- Stands a sonar board upright on a micro servo's round horn, so that a rover can look 90° to each side.
- Datum: the servo's axis and the horn's top face; the sonar looks towards −y.
- Horn: 20 mm across, 2 mm thick, with 2.4 mm holes at (±6,4) reached from below. A screw on the axis holds it to the servo and goes in last, from above.
- Sonar: 45 × 20 × 1.6 mm, about 9 g, pins up. On its back are two chips, the nearer edges 11.5 mm from the middle, and a pin strip 10.2 mm wide along the top 2.5 mm. On its front, at mid-height, are two round cans 16 mm across and 26 mm between centres, which leave a gap of 10 mm in the middle for whatever passes up the front.
- The board must come off without unscrewing anything.
- Speed: up to 600°/s. Indoors.
- One a year.

The back of the sonar leaves a clear patch between its chips and below its pins, so that is where it leans. A wall 20 mm wide fits between the chips with 1.5 mm to spare each side and stops 2.7 mm below the pin strip.

The board stands on three small ledges at the wall's foot. Between them run two slots, 3 mm wide, for cable ties that pass under both board and wall and lash them together. Cut the ties and the sonar is free.

The foot is a 2 mm plate with a 2.6 mm hole on the axis for the servo's screw. Two bosses bring it to 6 mm above the horn, which gives 2.2 mm tapping screws from below 4.5 mm of thread.

It is a small one-off, so I print it solid in PLA, on its foot, in 0.1 mm layers for the thin ledges.

The model, in build123d:

```python
"""Sonar seat. Stands on the horn. The sonar sits on three ledges against the wall, and the ties pass under both."""

from build123d import *

CUT = Mode.SUBTRACT
SMALL_HOLE = 2.6
SMALL_PILOT = 1.9
BOSS_D = 6
DISC_D = 20
DISC_SCREWS = ((-6, 4), (6, 4))
SEAT_T, SEAT_WALL, SEAT_LEDGE, SEAT_BOSS_H = 2, (-4.4, -2.4, 18), 1.2, 6
TIE_W = 2.4
TIE_X = (3.4, 6.8)
PCB_T = 1.6


def block(xs, ys, zs, mode=Mode.ADD):
    """A box between two values on each axis."""
    with Locations([tuple(sum(span) / 2 for span in (xs, ys, zs))]):
        Box(*(abs(b - a) for a, b in (xs, ys, zs)), mode=mode)


def rounds(d, zs, spots=((0, 0),), mode=Mode.ADD):
    """Upright bosses, or holes, between two heights."""
    with Locations([(x, y, sum(zs) / 2) for x, y in spots]):
        Cylinder(d / 2, abs(zs[1] - zs[0]), mode=mode)


def about(size, middle=0):
    return middle - size / 2, middle + size / 2


SONAR_Z = SEAT_T + SEAT_LEDGE

near, far, height = SEAT_WALL
with BuildPart() as seat:
    with BuildSketch():
        with Locations((0, 0)):
            RectangleRounded(DISC_D, 16, 2)
    extrude(amount=SEAT_T)
    block(about(DISC_D), (near, far), (SEAT_T, height))
    block(about(DISC_D), (near - PCB_T, near), (SEAT_T, SONAR_Z))
    for s in (-1, 1):
        block(about(TIE_W + 0.6, s * TIE_X[0]), (near - PCB_T, far), (SEAT_T, SONAR_Z), CUT)
    rounds(BOSS_D - 1, (SEAT_T, SEAT_BOSS_H), DISC_SCREWS)
    rounds(SMALL_PILOT, (0, SEAT_BOSS_H), DISC_SCREWS, CUT)
    rounds(SMALL_HOLE, (0, SEAT_T), mode=CUT)

result = seat.part
```
